The workbench of a toy robot sits on its legs, carries its torso and holds a vise. Datum: middle of the torso, on the work surface.
- Legs: flat top 7 mm down, 2.5 mm behind the datum; they measure 97 x 136 mm at 13 mm down. Two 16 mm screws with 23.5 mm heads enter them 36 mm to each side.
- Torso: 30 mm spigots, 3 mm long, 88.5 mm to each side, where the same screws need a thread (4 mm pitch). Shrinkage shifts them by up to 0.9 mm sideways.
- Two spare threaded holes for play.
- Vise screw: 66 mm forward, 13.5 mm down, along the right-hand edge's normal. Its nut is 20 mm long and has a 26.4 x 21.6 mm flange and a latch 14.6 mm below the axis. The jaw's two guides are 20.4 mm high and lie 10.8 to 19.6 mm beside the axis. With the jaw shut they end 65.5 mm to the right of the datum, and they move out by 25 mm.
- The vise pulls with 230 N and grips up to 35 mm above the axis.
- Footprint within 250 x 250 mm; 100,000 a year.

The bench needs threads, a pocket, a jaw and a flat top in one washable piece, so I mould it in PP: 187 x 224 x 31 mm without its jaw, with 2.4 mm walls and ribs below.

A rim that ends 13 mm below the work surface takes the top 6 mm of the legs with 0.4 mm of play, and 0.8 mm behind them. The seats under the torso are slots, 0.9 mm longer each way, so that shrinkage can't jam the spigots. The threads there only hold a screw, so they have one turn, which straight pins can form. The two spare holes are threaded right through and need cores that unscrew in the mould.

The fixed jaw grows out of the edge as a hollow box. The nut bears on its back wall, and two inner webs carry the pull up to the gripping face. One slide opens the ways for screw, guides and latch. Walls beside the guides keep them from spreading, and two stops behind the nut hold it in place. The jaw is the most loaded spot, and I would test it first.

CAD program (CadQuery, mm):

```python
"""Bench."""

import math
import cadquery as cq

RIB = 1.4
DRAFT, BORE_DRAFT = 1, 0.6
LEAD_IN = 0.6
TIGHT = 0.03  # what a tight screw is drawn into its mate
THREAD_D, PITCH, THREAD_DEPTH, FLANK, GROOVE_FLOOR = 16, 4, 1.5, 30, 1.3
THREAD_PLAY, END_PLAY = 0.7, 0.5  # on the diameter and along the axis
HOLE_D = THREAD_D + THREAD_PLAY
THREAD_MOUTH, MOUTH_CONE = 17.6, 40  # the bench's free holes and the vise nut are threaded right through, and countersunk at both ends
TURN_ARC, TURN_H = 345, 6.8  # holes that only hold a screw have one turn, which draws straight out of the mould
NUT_D, NUT_T, NUT_PLAY = 21, 3, 0.2  # sleeve and flange
VISE_NUT_L = 20
LATCH_W = 8
VISE_LATCH_AT = 14.6
LEG_FOOT = (55.5, -63, 66, 81.5, 9, 12, 16, 205)
LEG_TOP = (153, -49, 44, 63, 8, 11, 13, 170)
END_BOW = 300
LEG_SCREW_Y = 36
BENCH_Z, BENCH_H, BENCH_WALL = 160, 31, 2.4
BENCH_X, BENCH_L, BENCH_W = 4, 187, 224
BENCH_R, BENCH_EDGE, BENCH_DRAFT = 6, 3, 2.5
SEAT_D, SEAT_DEPTH, SEAT_EDGE, BOSS_L = 35, 3, 0.8, 12
SEAT_WALL = 1.4  # round the four outer counterbores; it leaves the mould 1 mm of steel toward the skirt and the legs' pocket
TIE_X, TIE_W = 1, 11  # from a free hole's middle
FREE_HOLE_X, TAB_Y = -40, 88.5
BENCH_RIBS_X = (-68, FREE_HOLE_X, 0)
RIM_H, RIM_R, RIM_PLAY = 13, 12, 0.4  # the pocket for the legs
VISE_X, VISE_Z, VISE_TRAVEL = 66, 146.5, 24
FIXED_W, FIXED_FACE, FIXED_BACK, STEP_T, FIXED_EDGE = 46, -122.5, -106, 3, 1.2  # at the bench's lower edge
JAW_T = 22
JAW_TOP = 35
JAW_R = 2.5
JAW_Y = -145
RELIEF_Z = 16.5
NOTCH_W, NOTCH_DEPTH = 26, 4
FIXED_RIB_AT = 9.5
GUIDE_IN = 13.5
GUIDE_OUT = 19.6
GUIDE_H = 20.4
GUIDE_WEB = 3.2
GUIDE_PLAY, GUIDE_TAIL, GUIDE_WALL_AT = 0.2, 12, 20.6  # play on every side
HOOK_H = 2.7
NUT_STOP_AT = 9.4
NUT_STOP_H = 17
VISE_NUT_Y = -105.6
TAB_FLOOR = 0.5
SPIGOT_D, SPIGOT_PLAY, TAB_FLOAT = 30, 0.6, 0.9  # under each tab; seats and holes are slots, since PP shrinks unevenly
RIGHT_TAB_SLOT = 82
LEFT_TAB_SLOT = 157
SIDES = (1, -1)
DECK_Z = LEG_TOP[0] - BENCH_Z
BENCH_TURN_Z = -SEAT_DEPTH - BOSS_L / 2
DECK_X = (LEG_TOP[1] + LEG_TOP[2]) / 2  # the legs' screws and their pocket share this middle, so the bench fits either way round
HOOK_Y = VISE_NUT_Y + NUT_T + VISE_TRAVEL - JAW_Y  # on the jaw; at full opening the hooks meet the nut's flange
GUIDE_L = HOOK_Y + GUIDE_TAIL


def tan(degrees):
    return math.tan(math.radians(degrees))


def blend(a, b, share):
    return tuple(u + (v - u) * share for u, v in zip(a, b))


def turned(*profile):
    """A solid about Z through points (r, z), closed along the axis."""
    points = [(0, profile[0][1]), *profile, (0, profile[-1][1])]
    return cq.Workplane("YZ").polyline(points).close().revolve(360, (0, 0, 0), (0, 1, 0))


def tapered(d, z0, z1, draft=DRAFT):
    """A round boss or pin, d across at z0, that narrows toward z1."""
    return turned((d / 2, z0), (d / 2 - abs(z1 - z0) * tan(draft), z1))


def rounded_block(centre, length, width, radius, height, draft):
    """A block with rounded corners that narrows from its centre's plane along height."""
    plan = cq.Sketch().rect(length, width).vertices().fillet(radius)
    return cq.Workplane("XY").placeSketch(plan).extrude(height, taper=draft).translate(centre)


def groove_width(r):
    return GROOVE_FLOOR + 2 * (r - THREAD_D / 2 + THREAD_DEPTH) * tan(FLANK)


def helix_sweep(points, radius, degrees):
    """A profile of points (r, z) swept along a helix, whose middle passes +X at z = 0."""
    path = cq.Workplane(obj=cq.Wire.makeHelix(PITCH, PITCH * degrees / 360, radius))
    return (
        cq.Workplane("XZ")
        .polyline(points)
        .close()
        .sweep(path, isFrenet=True)
        .rotate((0, 0, 0), (0, 0, 1), -degrees / 2)
        .translate((0, 0, -PITCH * degrees / 720))
    )


def helix_turn(inner, outer, thinner, degrees):
    """The thread's groove between two radii, made thinner; its middle passes +X at z = 0."""
    a, b = (groove_width(inner) - thinner) / 2, (groove_width(outer) - thinner) / 2
    return helix_sweep([(inner, -a), (outer, -b), (outer, b), (inner, a)], inner, degrees)


def seated(height):
    """The angle at which a screw draws tight, its head this high above the middle of the inside thread."""
    return (height - END_PLAY / 2 + TIGHT) * 360 / PITCH % 360


def countersink(z, way):
    """The cone at one end of a threaded hole whose face lies at z and looks along way."""
    mouth, tip, slope = THREAD_MOUTH / 2, HOLE_D / 2 - THREAD_DEPTH - 0.5, tan(MOUTH_CONE)
    return turned((mouth, z + way), (mouth, z), (tip, z - way * (mouth - tip) * slope))


def thread_hole(length):
    """A hole that is threaded right through and countersunk at its ends, with z = 0 in its middle."""
    r, turns = HOLE_D / 2, int(length / PITCH) // 2 + 1
    ridge = helix_turn(r - THREAD_DEPTH, r + 0.35, END_PLAY, 360)
    ridges = [ridge.translate((0, 0, k * PITCH)).val() for k in range(-turns, turns + 1)]
    core = cq.Workplane("XY").cylinder(length + 1, r).rotate((0, 0, 0), (0, 0, 1), 45)
    hole = cq.Workplane(obj=core.val().cut(*ridges))
    for s in SIDES:
        hole = hole.union(countersink(s * length / 2, s))
    return hole


def above_turn(length):
    """The part of a one-turn hole that lies above the middle of the turn's crest"""
    inner, outer, arc = HOLE_D / 4, HOLE_D / 2 + 0.9, TURN_ARC + 4
    ramp = helix_sweep([(inner, 0), (outer, 0), (outer, TURN_H), (inner, TURN_H)], inner, arc)
    return ramp.union(tapered(2 * outer + 0.4, TURN_H / 2, length, 0))


def one_turn_hole(length):
    """A bore that guides a screw, with one turn of thread in its middle (z = 0), from which it widens both ways. The turn stops short of
    closing, so two straight pins form it. A child's 1 N m pulls with 230 N: 5 MPa on its flank, 2 MPa of shear at its root"""
    r, end, above = HOLE_D / 2, length / 2, above_turn(length)
    wide = r + (end + TURN_H / 2) * tan(BORE_DRAFT)
    upper = turned((wide + LEAD_IN + 0.2, end + 0.5), (wide, end + 0.3 - LEAD_IN), (r, -TURN_H / 2)).intersect(above)
    return (
        turned((r, TURN_H / 2 + 0.5), (wide, -end - 0.5))
        .cut(above)
        .union(upper)
        .cut(helix_turn(r - THREAD_DEPTH, r + 0.35, END_PLAY, TURN_ARC))
    )


def bow_centre(a, ra, b, rb, bow):
    """The centre of a bowed side that is tangent to two corner arcs."""
    span, way = (b - a).Length, (b - a).normalized()
    along = ((bow - ra) ** 2 - (bow - rb) ** 2 + span**2) / (2 * span)
    return a + way * along + cq.Vector(-way.y, way.x, 0) * math.sqrt((bow - ra) ** 2 - along**2)


def trousers_reach(z):
    """How far the trousers' plan reaches along +X and +Y at a height."""
    row = blend(LEG_FOOT, LEG_TOP, (z - LEG_FOOT[0]) / (LEG_TOP[0] - LEG_FOOT[0]))
    _, heel, toe, side, r_in, r_heel, r_toe, r_side = row
    inner = cq.Vector(toe - r_in, r_in, 0)
    front = cq.Vector(toe - r_toe, side - r_toe, 0)
    back = cq.Vector(heel + r_heel, side - r_heel, 0)
    return (
        bow_centre(inner, r_in, front, r_toe, END_BOW).x + END_BOW,
        bow_centre(front, r_toe, back, r_heel, r_side).y + r_side,
    )


def bench_slab(inset=0.0):
    """The bench, or the room inset inside it. The work surface is z = 0."""
    return (
        rounded_block((BENCH_X, 0, -BENCH_H), BENCH_L - 2 * inset, BENCH_W - 2 * inset, BENCH_R - inset, BENCH_H - inset, BENCH_DRAFT)
        .faces(">Z")
        .edges()
        .fillet(max(BENCH_EDGE - inset, 1.2))
    )


def fixed_jaw(inset=0.0):
    """The fixed jaw with its step and notch, or the room inset inside it."""
    step = VISE_Z - BENCH_Z + BENCH_H
    corner, edge = (1.6, 0.5) if inset else (JAW_R, FIXED_EDGE)
    ledge = (
        rounded_block((VISE_X, FIXED_FACE + STEP_T, -BENCH_H), FIXED_W - 2 * inset, 4 * STEP_T - 2 * inset, corner, step - inset, DRAFT)
        .faces(">Z")
        .edges()
        .fillet(edge)
    )
    # the shallow round notch in the gripping face
    radius = NOTCH_W**2 / (8 * NOTCH_DEPTH) + NOTCH_DEPTH / 2
    notch_y = FIXED_FACE + (step + JAW_TOP) * tan(DRAFT) - (radius - NOTCH_DEPTH)
    notch = (
        cq.Workplane("XY", origin=(VISE_X, notch_y, step + JAW_TOP + 1 - BENCH_H))
        .circle(radius + inset)
        .extrude(RELIEF_Z - JAW_TOP - 1 - inset, taper=DRAFT)
    )
    return (
        rounded_block(
            (VISE_X, (FIXED_FACE + FIXED_BACK) / 2, -BENCH_H),
            FIXED_W - 2 * inset,
            FIXED_BACK - FIXED_FACE - 2 * inset,
            corner,
            step + JAW_TOP - inset,
            DRAFT,
        )
        .cut(notch)
        .faces(">Z")
        .edges()
        .fillet(edge)
        .union(ledge)
    )


def fixed_jaw_webs():
    """Two webs carry the nut's pull from the fixed jaw's back wall up to its gripping face"""
    high = JAW_TOP + VISE_Z - BENCH_Z + BENCH_H - 1
    return (
        cq.Workplane("XY", origin=(VISE_X, FIXED_FACE, VISE_Z + JAW_TOP - BENCH_Z))
        .pushPoints([(s * FIXED_RIB_AT, 0) for s in SIDES])
        .rect(1.1 + 2 * high * tan(BORE_DRAFT), FIXED_W)
        .extrude(-high, taper=BORE_DRAFT)
        .intersect(fixed_jaw(BENCH_WALL / 2))
    )


def seat(d, slot, top, bottom):
    """A drafted counterbore or pad, d across at its top; with slot it is that much longer to each side along Y."""
    plane = cq.Workplane("XY", origin=(0, 0, top))
    outline = plane.slot2D(2 * slot + d, d, 90) if slot else plane.circle(d / 2)
    return outline.extrude(bottom - top, taper=3)


def bench_seats():
    """The counterbores: x, y, diameter and slot."""
    tab = SPIGOT_D + SPIGOT_PLAY
    return [row for s in SIDES for row in ((FREE_HOLE_X, s * TAB_Y, SEAT_D, 0), (0, s * TAB_Y, tab, TAB_FLOAT), (DECK_X, s * LEG_SCREW_Y, tab, 0))]


def vise_openings():
    """The ways through the fixed jaw for the screw, the guides with their hooks, and the nut's latch. Their sizes hold at the back,
    and draft widens them to the front"""
    start, end = FIXED_BACK + 1, FIXED_FACE - STEP_T - 1
    inner, outer = GUIDE_IN - HOOK_H - GUIDE_PLAY, GUIDE_OUT + GUIDE_PLAY - (FIXED_BACK - FIXED_FACE) * tan(BORE_DRAFT)
    widening = 2 * (start - end) * tan(BORE_DRAFT)
    return (
        cq.Workplane("XZ", origin=(VISE_X, end, VISE_Z - BENCH_Z))
        .pushPoints([(s * (inner + outer) / 2, 0) for s in SIDES])
        .rect(outer - inner + widening, GUIDE_H + 2 * GUIDE_PLAY + widening)
        .extrude(end - start, taper=BORE_DRAFT)
        .moveTo(0, -VISE_LATCH_AT / 2)
        .rect(LATCH_W + widening, VISE_LATCH_AT + widening)
        .extrude(end - start, taper=BORE_DRAFT)
        .moveTo(0, 0)
        .circle((HOLE_D + GUIDE_PLAY + widening) / 2)
        .extrude(end - start, taper=BORE_DRAFT)
    )


under = -BENCH_WALL / 2
legs_x, legs_y = trousers_reach(BENCH_Z - RIM_H)
pocket = (2 * (legs_x - DECK_X + RIM_PLAY), 2 * (legs_y + RIM_PLAY))
nut_end, tail = VISE_NUT_Y + VISE_NUT_L + NUT_PLAY, JAW_Y + GUIDE_L + 1.5
runner = VISE_Z + GUIDE_H / 2 - (GUIDE_L - VISE_TRAVEL - JAW_T - 2) * tan(BORE_DRAFT) + GUIDE_PLAY - BENCH_Z
runner_l, wall_l, stop_l = VISE_TRAVEL + 3.5, tail - FIXED_BACK + 1, RIB - LEG_SCREW_Y - nut_end

# ribs, ties, runners, guide walls and nut stops under the work surface
webs = (
    cq.Workplane("XY", origin=(0, 0, under))
    .pushPoints([(x, 0) for x in (*BENCH_RIBS_X, VISE_X + GUIDE_WALL_AT)])
    .rect(RIB, BENCH_W)
    .extrude(DECK_Z + BENCH_WALL / 2, taper=DRAFT)
    .pushPoints([(BENCH_X, s * LEG_SCREW_Y) for s in SIDES])
    .rect(BENCH_L, RIB)
    .extrude(DECK_Z + BENCH_WALL / 2, taper=DRAFT)
    # a tie joins each free hole's counterbore fully to the legs' pocket
    .pushPoints([(FREE_HOLE_X + TIE_X, s * (pocket[1] / 2 + RIB)) for s in SIDES])
    .rect(TIE_W, 2 * RIB)
    .extrude(-SEAT_DEPTH - BENCH_WALL / 2, taper=DRAFT)
    # a runner over each guide's tail
    .pushPoints([(VISE_X + s * (GUIDE_IN + GUIDE_OUT) / 2, tail - runner_l / 2) for s in SIDES])
    .rect(GUIDE_WEB, runner_l)
    .extrude(runner + BENCH_WALL / 2, taper=BORE_DRAFT)
    # a wall beside each guide
    .pushPoints([(VISE_X + s * GUIDE_WALL_AT, tail - wall_l / 2) for s in SIDES])
    .rect(RIB + 0.3, wall_l)
    .extrude(0.5 + BENCH_WALL / 2 - RIM_H, taper=BORE_DRAFT)
    # two stops behind the vise nut, which run on to the cross rib
    .pushPoints([(VISE_X + s * NUT_STOP_AT, nut_end + stop_l / 2) for s in SIDES])
    .rect(RIB + 0.3, stop_l)
    .extrude(-NUT_STOP_H, taper=BORE_DRAFT)
    .intersect(bench_slab(BENCH_WALL / 2))
)

# the pocket for the legs
rim = rounded_block((DECK_X, 0, under), pocket[0] + 2 * RIB, pocket[1] + 2 * RIB, RIM_R + RIB, BENCH_WALL / 2 - RIM_H, BORE_DRAFT)
rim_room = rounded_block((DECK_X, 0, -RIM_H), *pocket, RIM_R, RIM_H - BENCH_WALL, BORE_DRAFT)

# the fixed jaw's back wall
back_y = VISE_NUT_Y + (BENCH_Z - VISE_Z - BENCH_WALL / 2) * tan(BORE_DRAFT)
back_wall = rounded_block((VISE_X, back_y - 5 / 2, under), FIXED_W - 1, 5, 1, BENCH_WALL / 2 - BENCH_H, BORE_DRAFT)

bench = (
    bench_slab()
    .union(fixed_jaw())
    .cut(bench_slab(BENCH_WALL))
    .union(rim)
    .cut(rim_room)
    .union(webs)
    .union(back_wall)
    .cut(fixed_jaw(BENCH_WALL))
    .union(fixed_jaw_webs())
    .cut(vise_openings())
)
for x, y, d, slot in bench_seats():
    low, wall = (DECK_Z, BENCH_WALL) if abs(y) == LEG_SCREW_Y else (-SEAT_DEPTH - BOSS_L, SEAT_WALL)
    bench = (
        bench.union(seat(d + 2 * wall, slot, -1, -SEAT_DEPTH - BENCH_WALL).translate((x, y, 0)))
        .union(tapered(NUT_D + 0.5, -SEAT_DEPTH, low).translate((x, y, 0)))
        .cut(seat(d + 0.1, slot, 1, -SEAT_DEPTH).translate((x, y, 0)))
    )
bench = (
    bench.edges("%CIRCLE")
    .filter(lambda e: abs(e.Center().z) < 0.1 and abs(e.radius() - SEAT_D / 2) < 0.1)
    .fillet(SEAT_EDGE)
)
for s in SIDES:
    bench = bench.cut(tapered(HOLE_D + 0.4, 0, DECK_Z - 1).translate((DECK_X, s * LEG_SCREW_Y, 0)))

# the two free threads
free_thread = thread_hole(BOSS_L)
for s in SIDES:
    bench = bench.cut(free_thread.translate((FREE_HOLE_X, s * TAB_Y, BENCH_TURN_Z)))

# the bench's thread under each of the torso's tabs
tab_thread, turn = one_turn_hole(BOSS_L), seated(TAB_FLOOR - BENCH_TURN_Z)
for s, slot in zip(SIDES, (LEFT_TAB_SLOT, RIGHT_TAB_SLOT)):
    bench = bench.cut(tab_thread.rotate((0, 0, 0), (0, 0, 1), slot - turn).translate((0, s * TAB_Y, BENCH_TURN_Z)))

result = bench
```
